This is the bottom of a desktop robot arm's base, and it lies directly on the table.

- Datum: the arm's vertical axis, x to the rear.
- Four M4 bolts hold feet and a spacer at (−62, ±42) and (172, ±42). The corner pieces need the plate's edges 8 mm from these bolts.
- A bearing housing, 72 mm across, stands on the plate round the datum axis. Four M4 bolts pass it at (±21.2, ±21.2).
- All bolts enter from below, and nothing may stand proud of the underside.
- Three screws on a 19 mm circle inside the housing, with heads 6.7 mm across, are reached from below. Wires are also turned by hand there.
- The neighbours above are set for a plate 4 mm thick.
- The reaching arm tilts the housing with up to 2 N m.
- Yearly need: 150.

With its outline and thickness set by the neighbours, this is a flat profile with nine holes. It is cut by laser from 4 mm acetal sheet, with no tooling. The result is 250 × 100 mm with 1.5 mm corner radii.

The eight bolt holes are 4.5 mm. After cutting, each is countersunk from below to 9 mm across and 2.2 mm deep, so that the heads lie flush. That leaves about 1.8 mm of plate under the cone. At worst the housing's 2 N m pulls on a single bolt, 60 mm from the opposite one: 2/0.060 = 33 N, which this easily carries.

The central hole is 32 mm. The inner screws' heads reach 19 + 6.7 = 25.7 mm across, so a driver gets to all three and there is room to turn the wires. Between this hole and the nearest countersinks 9.5 mm of plate remains.

CAD program (CadQuery, mm):

```python
"""Lower plate."""

import math
import cadquery as cq

CLEAR = {2: 2.4, 2.5: 2.9, 3: 3.4, 4: 4.5}
SUNK = {3: 6.72, 4: 8.96}  # ISO 10642 head
BASE_X = (-70, 180)
BASE_HALF = 50
BASE_PLATE = 4
CORNER_INSET = 8
CORNER_BOLTS = [(x, s * (BASE_HALF - CORNER_INSET)) for x in (BASE_X[0] + CORNER_INSET, BASE_X[1] - CORNER_INSET) for s in (-1, 1)]
HOUSING_BOLTS = 60
HAND_HOLE = 32


def ring(d, count, start=0, centre=(0, 0)):
    turns = [math.radians(start + k * 360 / count) for k in range(count)]
    return [(centre[0] + d / 2 * math.cos(t), centre[1] + d / 2 * math.sin(t)) for t in turns]


ORIGIN = (0, 0)
BASE_BOLTS = CORNER_BOLTS + ring(HOUSING_BOLTS, 4, 45)

plate = (
    cq.Workplane("XY")
    .moveTo(sum(BASE_X) / 2, 0)
    .rect(BASE_X[1] - BASE_X[0], 2 * BASE_HALF)
    .extrude(BASE_PLATE)
    .edges("|Z")
    .fillet(1.5)
    .faces("<Z")
    .workplane(origin=(0, 0, 0))
    .pushPoints(BASE_BOLTS)
    .cskHole(CLEAR[4], SUNK[4], 90)
    .pushPoints([ORIGIN])
    .hole(HAND_HOLE)
)

result = plate
```
